A flying camera of 13 g hangs between two upright plates in the nose of a small quadcopter, and this is one of them. It stands between a floor and a roof 30 mm apart, held by 5 mm posts. Measured forward from the rear post's axis, the front post is at 48.2 mm, and slots of 5.8 x 2.1 mm, their corners drilled out for square tabs, through both 2 mm decks are at 11.4 and 38.4 mm. The camera's M2 pivot thread sits at 37.7 mm, 10.85 mm above the floor, with a second M2 thread 8.5 mm directly above it when the camera is level. The pilot sets the tilt by hand from 0 to 80° up, and it must hold in flight at 5 g and stop at both ends. 600 a year; every gram counts.

At 5 g the camera pulls with only 0.013 x 9.81 x 5 = 0.64 N, shared by two plates, so light 2 mm phenolic laminate is enough. It is routed from sheet.

- **Fixing:** two tabs, 5.76 mm wide, enter the slots in each deck. The shoulders are 30.08 mm apart, 0.04 mm proud at each end, so closing the decks clamps the plate. Round reliefs at the tab roots let the shoulders seat.
- **Tilt:** a 2.2 mm hole takes the pivot screw. The upper screw runs in a 2.2 mm arc slot of 8.5 mm radius and locks the angle by friction. The arc is shortened by the screw's play, so its ends stop the camera at 0 and 80°.
- **Length:** 42 mm, which clears the front post by 0.5 mm and the rear one by 0.7 mm.

Three triangular windows save weight. There are also two short arc slots and a spare M2 hole.

The model, in FreeCAD:

```python
"""Camera plate, drawn flat: X points forward from 33.8 mm behind the rear post's axis, Y up from the floor's top.

Only PIVOT's height counts from the ground, 3.65 mm below the floor's top.
"""

import FreeCAD as App
import Part
from FreeCAD import Vector
from math import cos, degrees, radians, sin, sqrt

PLATE_T = 2
STANDOFF_L = 30
M3_HEAD_H = 1.65
Z_BOTTOM = M3_HEAD_H  # the quadcopter stands on its screw heads
Z_ARM = Z_BOTTOM + PLATE_T
SLOT = (5.8, 2.1)  # between its flats; the sheet is picked to 0.05
TAB_L = SLOT[0] - 0.04  # pushed in by hand
PINCH = 0.04  # each shoulder of an upright plate stands so far proud of the standoffs: the frame's screws clamp it
RELIEF_R = 0.8
SIDE_X = (37, 79)
SIDE_TAB_XS = (45.2, 72.2)
SIDE_REAR_WINDOW = ((38.8, 0), (50.5, -8.5), (50.5, 8.5))  # heights from the plate's middle
SIDE_FRONT_WINDOW = ((64.5, 8.5), (74, 12.5), (74, 6.5))
SIDE_ARC = (62.5, 9.3, 2.2, 215, 45)  # centre, radius, width, first angle, sweep
SIDE_SPARE_X = 57.5
M2_HOLE = 2.2
LEAD_IN = 0.3
PIVOT = (71.5, 14.5)  # low on the case, so that the lens clears the top plate at 80 degrees
TILT_RANGE = (0, 80)
M2 = 2
LOCK_R = 8.5  # a second screw, so far above the pivot, locks the tilt in an arc whose ends are the stops


def cutter(wire):
    """A prism that reaches 1 mm past both faces of the plate."""
    prism = Part.Face(wire).extrude(Vector(0, 0, PLATE_T + 2))
    prism.translate(Vector(0, 0, -1))
    return prism


def triangle(points, side=1):
    corners = [Vector(x, middle + side * y, 0) for x, y in points]
    prism = cutter(Part.makePolygon(corners + corners[:1]))
    return prism.makeFillet(0.9, [e for e in prism.Edges if e.BoundBox.ZLength > 1])


def slot_arc(centre, radius, start, sweep, width):
    """A slot with round ends along an arc."""
    first, last = sorted((start, start + sweep))

    def polar(r, angle):
        return Vector(r * cos(radians(angle)), r * sin(radians(angle)), 0)

    c = Vector(centre[0], centre[1], 0)
    inner, outer = radius - width / 2, radius + width / 2
    half = (first + last) / 2
    arcs = [
        Part.Arc(c + polar(outer, first), c + polar(outer, half), c + polar(outer, last)),
        Part.Arc(c + polar(outer, last), c + polar(radius, last) + polar(width / 2, last + 90), c + polar(inner, last)),
        Part.Arc(c + polar(inner, last), c + polar(inner, half), c + polar(inner, first)),
        Part.Arc(c + polar(inner, first), c + polar(radius, first) + polar(width / 2, first - 90), c + polar(outer, first)),
    ]
    return cutter(Part.Wire([a.toShape() for a in arcs]))


def hole(x, y):
    return Part.makeCylinder(M2_HOLE / 2, PLATE_T + 2, Vector(x, y, -1))


LOW, HIGH = -PINCH, STANDOFF_L + PINCH  # the shoulders of an upright plate


def tabbed(r, tab_xs):
    """An upright plate with tabs above and below, relieved at their roots."""
    edges = []

    def line(*points):
        edges.extend(Part.makePolygon([Vector(x, y, 0) for x, y in points]).Edges)

    def arc(*points):
        edges.append(Part.Arc(*[Vector(x, y, 0) for x, y in points]).toShape())

    bend = r * (1 - sqrt(0.5))
    # counterclockwise: d is the way along the shoulder, and also the way into the plate
    for d, begin, end, shoulder, opposite, tip, xs in (
        (1, rear, front, LOW, HIGH, -PLATE_T, tab_xs),
        (-1, front, rear, HIGH, LOW, STANDOFF_L + PLATE_T, tab_xs[::-1]),
    ):
        arc((begin, shoulder + d * r), (begin + d * bend, shoulder + d * bend), (begin + d * r, shoulder))
        x_last = begin + d * r
        for x in xs:
            near, far = x - d * TAB_L / 2, x + d * TAB_L / 2
            line((x_last, shoulder), (near - d * 2 * RELIEF_R, shoulder))
            arc(
                (near - d * 2 * RELIEF_R, shoulder),
                (near - d * RELIEF_R, shoulder + d * RELIEF_R),
                (near, shoulder),
            )
            line(
                (near, shoulder),
                (near, tip + d * LEAD_IN),
                (near + d * LEAD_IN, tip),
                (far - d * LEAD_IN, tip),
                (far, tip + d * LEAD_IN),
                (far, shoulder),
            )
            x_last = far + d * 2 * RELIEF_R
            arc((far, shoulder), (far + d * RELIEF_R, shoulder + d * RELIEF_R), (x_last, shoulder))
        line((x_last, shoulder), (end - d * r, shoulder))
        arc((end - d * r, shoulder), (end - d * bend, shoulder + d * bend), (end, shoulder + d * r))
        line((end, shoulder + d * r), (end, opposite - d * r))
    return Part.Face(Part.Wire(edges)).extrude(Vector(0, 0, PLATE_T))


rear, front = SIDE_X
middle = STANDOFF_L / 2
arc_x, arc_r, arc_w, arc_from, arc_sweep = SIDE_ARC
pivot = (PIVOT[0], PIVOT[1] - Z_ARM)
slack = degrees((M2_HOLE - M2) / 2 / LOCK_R)

plate = tabbed(1, SIDE_TAB_XS)
cuts = [triangle(SIDE_REAR_WINDOW), triangle(SIDE_FRONT_WINDOW, 1), triangle(SIDE_FRONT_WINDOW, -1)]
for side in (1, -1):
    cuts.append(slot_arc((arc_x, middle), arc_r, side * arc_from, side * arc_sweep, arc_w))
# for the lock screw
cuts.append(slot_arc(pivot, LOCK_R, 90 + TILT_RANGE[0] + slack, TILT_RANGE[1] - TILT_RANGE[0] - 2 * slack, M2_HOLE))
cuts += [hole(*pivot), hole(SIDE_SPARE_X, middle)]
for tool in cuts:
    plate = plate.cut(tool)

result = plate
Part.show(result)
```
